Wires cross three cast walls of a tape feeder through open notches, which must be closed over them so that neither tape, waste film nor loose chips get in. Each notch is 8.5 mm deep from the frame's web to a flat cover; the wires lie at its bottom, level with the web. Between the two thicker walls a thin steel lid, flush with the web, covers the wires; its ends reach 1 mm under the plugs, which must hold them down. The walls are 3.6 to 5 mm thick at the web and about 0.6 mm thinner at the cover, and moving tape brushes the thicker ones. The notch's two ends are vertical ridges, rounded to 0.8 mm and 14.7 mm apart at the mouth (14.4 mm between their sharp corners), whose flanks recede 0.6 mm for each millimetre from the wall's middle; both ends lean inward by 2° toward the web. In the 3.6 mm wall the ridges stand 0.2 mm off the middle. There is no load beyond the cover's touch. Fitting is by hand, indoors, and a feeder uses three: 60,000 a year.

The notch already has ridges at its ends, so the plug can hold itself. Its section is a bow tie: 14.6 mm across the rounded waist and 16.7 mm at both faces. The ridges lie in its vees and keep it from sliding out of the wall either way, while the cover stops it from rising. No screw or glue is needed, and it lifts out for service.

EPDM gives way to rough cast flanks and does not chafe the wires below. The plug is 8.5 mm deep, from web to cover, and so keeps the lid's ends down. It tapers by the same 2° as the notch, so it drops in freely and fits only at the end. The taper also frees it from its mould.

It is 4 mm thick at the cover and thinner toward the web. In a 5 mm wall it stays below both faces, by about 0.2 mm at the cover and 0.8 mm at the web, so passing tape does not catch on it. The same plug serves the 3.6 mm wall, where at the cover it stands out by up to 0.7 mm on one side, as the ridges there are off the wall's middle.

The model, in FreeCAD:

```python
"""Wire plug. Closes a wall's notch over the wires; the wall's ends lie in its vees, and the cover holds it in.
The cover's face is y = 0, and the web lies at y = -8.5."""

import math
import FreeCAD as App
import Part
from FreeCAD import Vector

HALF = 9.5  # half the frame's width
WEB = 1  # half the middle web
DIE_DRAFT = 2

PLUG_W, PLUG_T, PLUG_VEE = 14, 4, 1.2


def bow_tie(t, w, y, inset=0):
    """The section of a wire plug at y, t thick and w between the vees that the ends of its wall engage."""
    slope = math.atan(2 * PLUG_VEE / PLUG_T)
    radius = 0.8 + inset  # the vee's round grows as its flanks draw back
    side = t / 2 - inset
    vee = w / 2 - inset / math.cos(slope)
    tip = vee + side * math.tan(slope)
    centre = vee + radius / math.cos(slope)
    run, rise = radius * math.sin(slope), centre - radius * math.cos(slope)

    half = [(side, tip), (run, rise), (0, centre - radius), (-run, rise), (-side, tip)]
    a = [Vector(x, y, z) for x, z in half]
    b = [Vector(-x, y, -z) for x, z in half]
    edges = []
    for p, q in ((a, b), (b, a)):
        edges += [
            Part.LineSegment(p[0], p[1]).toShape(),
            Part.Arc(p[1], p[2], p[3]).toShape(),
            Part.LineSegment(p[3], p[4]).toShape(),
            Part.LineSegment(p[4], q[0]).toShape(),
        ]
    return Part.Wire(edges)


depth = HALF - WEB
inset = depth * math.tan(math.radians(DIE_DRAFT))
plug = Part.makeLoft(
    [bow_tie(PLUG_T, PLUG_W + 0.3, 0), bow_tie(PLUG_T, PLUG_W + 0.3, -depth, inset)],
    True,  # solid
    True,  # ruled
)

result = plug
Part.show(result)
```
